Parents open this door under a toy quadcopter at every charge, so it must stay attached and lose no parts (EN IEC 62115). Lengths run forward from the hinge axis, heights from the bay's rim, in mm.
- Hinge: pin 1.5 across, at rim height, between lugs 6.8 apart.
- Bay rim: 25.6 wide, from 2.2 to 55.1 forward. Its rear corners are cut by arcs of 38.35 radius, centred 43 to each side and 9.4 behind the hinge. Front corner radius 6, also where the arcs begin; 2.2 at the rear end. The bay's wall is 1.05 thick.
- M1.6 insert: mouth at the rim, 52.7 forward. The screw is M1.6 x 8, countersunk, with 2.5 of thread, a thin neck and a slit washer 2.8 x 0.2.
- Cell: 20 x 37, centred 31.6 forward, underside 2 below the rim. It may swell. Two foam pads, 16 x 7 x 3, press it up.
- Plug pair: 8.1 forward, underside 2.3 below the rim.
- The bay needs air.
- Yearly need: 100,000.

The cell hangs 2 mm below the rim, so a flat lid will not do. The door is a tray, 5.4 mm deep, with a 0.9 mm floor and 1.05 mm walls, injection moulded in PP. It parts on its rim, through the hinge axis, and a slide forms the 1.7 mm bore that turns on the pin.

Two pockets, 0.3 mm smaller than the pads, grip them without glue. The pads are squeezed by 0.8 mm, which holds the cell and leaves it room to swell.

The screw passes a boss whose bore is 2.7 mm at the washer. Pressed in there, the slit washer cannot open over the thread again. Undone, the screw drops 2.9 mm: its 2.5 mm of thread leaves the insert and hangs on the washer.

Two tongues enter the bay and centre the door, so the screw finds its insert. A thin rib keeps the plug pair in place, and five slots of 8 x 1.2 mm let air in.

The part in CadQuery (millimetres):

```python
"""Battery door, closed. The origin is on the floor under the middle of the toy, z up and y to the rear: the hinge axis is at y = 33.6, the rim at z = 22."""

import math
import cadquery as cq

HALF_PITCH = 43  # rotor axes from the middle, both ways
ARM = HALF_PITCH * math.sqrt(2)
SEAM = 29  # top of the cell
WALL = 0.8
DRAFT = 0.6
RING_CENTRES = [(-HALF_PITCH, -HALF_PITCH), (HALF_PITCH, -HALF_PITCH), (HALF_PITCH, HALF_PITCH), (-HALF_PITCH, HALF_PITCH)]
MACHINE_D = 1.6
CAPTIVE_HEAD_D = 3
CAPTIVE_LENGTH = 8
CAPTIVE_THREAD = 2.5
RETAINER_D, RETAINER_THICK, SCREW_DROP = 2.8, 0.2, CAPTIVE_THREAD + 0.4  # undone, its thread hangs on the washer, clear of the insert
FOAM_GRIP = 0.15
PLATE, BAY_WALL = 0.9, 1.05
BELLY, BELLY_WIDTH, BELLY_FRONT, BELLY_CORNER, BELLY_BLEND = 16.6, 25.6, -21.5, 6, 0.8
BELLY_REAR, TAIL_R, TAIL_CORNER = 31.4, 38.35, 2.2  # the tail holds the plug pair and its leads
DOOR_FLOOR, DOOR_TOP = BELLY + PLATE, 22  # the door is a tray: its walls surround the foot of the cell, which stands out when it is open
DOOR_SCREW_AT = -19.1
DOOR_BOSS_D = 4.6
RETAINER_SEAT = BELLY + CAPTIVE_LENGTH - CAPTIVE_THREAD - SCREW_DROP - RETAINER_THICK
HINGE_AT, KNUCKLE_R, KNUCKLE_WIDTH, LUG_WIDTH, HINGE_PLAY = BELLY_REAR + 2.2, 1.6, 6.4, 1.6, 0.2
PIN_D = 1.5
CELL_SIZE = (20, 37, 9)
CELL_SIDE_PLAY = 0.4
CELL_BOTTOM = SEAM - CELL_SIZE[2]
PAD_SIZE, PAD_PITCH, PAD_SQUEEZE = (16, 7, 3), 24.4, 0.8  # foam in the door holds any cell up and lets it swell
PAD_SEAT, POCKET_DEPTH = CELL_BOTTOM + PAD_SQUEEZE - PAD_SIZE[2], 1.4
VENT_SIZE, VENT_PITCH = (8, 1.2), 3.5  # air to the bay
PAIR_AT = 25.5
PAIR_Z = 21.2
PAIR_PLAY = 0.2
BACKING = 1.1
PRESS = 0.1  # on the diameter, for the washer in its bore
FOAM_CORNER = 0.5
BATTERY_PAIR = [(6.2, 3, 5), (5, 2, 3), (6.2, 3, 3), 2]  # BT2.0


def core_of(outline):
    """A solid of revolution about z, from (radius, height) corners, filled to the axis."""
    return (
        cq.Workplane("XZ")
        .polyline([(0, outline[0][1]), *outline, (0, outline[-1][1])])
        .close()
        .revolve(360, (0, 0), (0, 1))
    )


def rib(outline, thick):
    """A rib from its (y, z) outline, thick across x at the first corner, which is its root, and drafted from there."""
    root = outline[0][1]
    tip = max((z for _, z in outline), key=lambda z: abs(z - root))
    lean = abs(tip - root) * math.tan(math.radians(DRAFT))
    section = (
        cq.Workplane("XZ")
        .polyline([(-thick / 2, root), (thick / 2, root), (thick / 2 - lean, tip), (lean - thick / 2, tip)])
        .close()
        .extrude(ARM, both=True)
    )
    return cq.Workplane("YZ").polyline(outline).close().extrude(thick, both=True).intersect(section)


def belly_outline(z, inset=0):
    """Round in front; its tail runs in between two arcs about the rear rotor axes."""
    return (
        cq.Sketch()
        .push([(0, (BELLY_FRONT + BELLY_REAR) / 2)])
        .rect(BELLY_WIDTH - 2 * inset, BELLY_REAR - BELLY_FRONT - 2 * inset)
        .reset()
        .push(RING_CENTRES[2:])
        .circle(TAIL_R + inset, mode="s")
        .reset()
        .vertices("<X or >X")
        .fillet(BELLY_CORNER - inset)
        .reset()
        .vertices(">Y")
        .fillet(TAIL_CORNER - inset)
        .reset()
        .moved(cq.Location((0, 0, z)))
    )


def countersink(z, head_d, clear_d):
    """A 90 degree seat that opens downward at z, with its clearance hole."""
    return core_of([(head_d / 2, z), (clear_d / 2, z + (head_d - clear_d) / 2), (clear_d / 2, z + 3)])


def pad_blocks(z, top, grow, taper):
    """Two drafted blocks round the pads' places, from z to top."""
    width, depth = [size - 2 * FOAM_GRIP + 2 * grow for size in PAD_SIZE[:2]]
    outline = (
        cq.Sketch()
        .rarray(1, PAD_PITCH, 1, 2)
        .rect(width, depth)
        .reset()
        .vertices()
        .fillet(FOAM_CORNER + grow)
        .reset()
    )
    return cq.Workplane("XY", origin=(0, 0, z)).placeSketch(outline).extrude(top - z, taper=taper)


def make_battery_door():
    lean = (DOOR_TOP - BELLY) * math.tan(math.radians(DRAFT))
    part = (
        cq.Workplane("XY")
        .placeSketch(belly_outline(BELLY, lean), belly_outline(DOOR_TOP))
        .loft(ruled=True)
        .faces("<Z")
        .edges()
        .fillet(BELLY_BLEND)
    )
    part = part.cut(
        cq.Workplane("XY")
        .placeSketch(belly_outline(DOOR_FLOOR, BAY_WALL + lean), belly_outline(DOOR_TOP, BAY_WALL))
        .loft(ruled=True)
    )

    # knuckle, on two gussets down the rear wall
    wall = BELLY_REAR - 0.4
    gusset = rib([(wall, DOOR_TOP), (HINGE_AT, DOOR_TOP), (HINGE_AT + 0.7, DOOR_TOP - 1.3), (wall, DOOR_FLOOR)], LUG_WIDTH - 0.1)
    for side in (-1, 1):
        part = part.union(gusset.translate((side * (KNUCKLE_WIDTH - LUG_WIDTH) / 2, 0, 0)))
    part = part.union(
        cq.Workplane("XY", origin=(0, wall, DOOR_TOP - BAY_WALL))
        .box(KNUCKLE_WIDTH, HINGE_AT - wall, BAY_WALL, centered=(True, False, False))
    )
    hinge = cq.Workplane("YZ", origin=(0, HINGE_AT, DOOR_TOP))
    part = part.union(hinge.circle(KNUCKLE_R).extrude(KNUCKLE_WIDTH / 2, both=True))
    hinge = cq.Workplane("YZ", origin=(0, HINGE_AT, DOOR_TOP))
    part = part.cut(hinge.circle((PIN_D + HINGE_PLAY) / 2).extrude(KNUCKLE_WIDTH / 2, both=True))

    # two tongues centre it in the bay; a rib keeps the plug pair in place
    inner, outer, top = CELL_SIZE[0] / 2 + CELL_SIDE_PLAY + 0.15, BELLY_WIDTH / 2 - BAY_WALL - 0.15, DOOR_TOP + 1.5
    tongue = rib([(inner, DOOR_FLOOR), (inner + 0.06, top - 1), (inner + 0.25, top), (outer - 0.3, top), (outer - 0.02, top - 0.8), (outer, DOOR_TOP),
                  (outer + 0.5, DOOR_TOP), (outer + 0.5, DOOR_FLOOR)], 3 * BACKING)
    for angle in (90, 270):
        part = part.union(tongue.rotate((0, 0, 0), (0, 0, 1), angle))
    start, top = PAIR_AT - 2, PAIR_Z - BATTERY_PAIR[0][1] / 2 - PAIR_PLAY
    part = part.union(rib([(start - 1, DOOR_FLOOR), (start, top), (wall, top), (wall, DOOR_FLOOR)], WALL))

    # two pockets grip the pads; a web ties the front one to the screw's boss
    start, end, top = DOOR_SCREW_AT + RETAINER_D / 2, -PAD_PITCH / 2, PAD_SEAT + POCKET_DEPTH
    part = part.union(rib([(start, DOOR_FLOOR), (start, top), (end, top), (end, DOOR_FLOOR)], 3 * BACKING))
    part = part.union(pad_blocks(DOOR_FLOOR, top, WALL, DRAFT))
    part = part.cut(pad_blocks(PAD_SEAT, top, 0, -DRAFT))

    # the screw's boss: the washer is pressed to the floor of its bore, and the thread can sink in down to it
    screw = (0, DOOR_SCREW_AT, 0)
    grip = (RETAINER_D - PRESS) / 2
    part = (
        part.union(core_of([(DOOR_BOSS_D / 2, DOOR_FLOOR), (DOOR_BOSS_D / 2 - lean, DOOR_TOP)]).translate(screw))
        .cut(core_of([(grip, RETAINER_SEAT), (grip, RETAINER_SEAT + 0.5), (grip + 0.2, DOOR_TOP)]).translate(screw))
        .cut(countersink(BELLY, CAPTIVE_HEAD_D, MACHINE_D + 0.2).translate(screw))
    )

    vents = cq.Workplane("XY", origin=(0, 0, BELLY)).rarray(1, VENT_PITCH, 1, 5).slot2D(*VENT_SIZE).extrude(PLATE)
    return part.cut(vents)


result = make_battery_door()
```
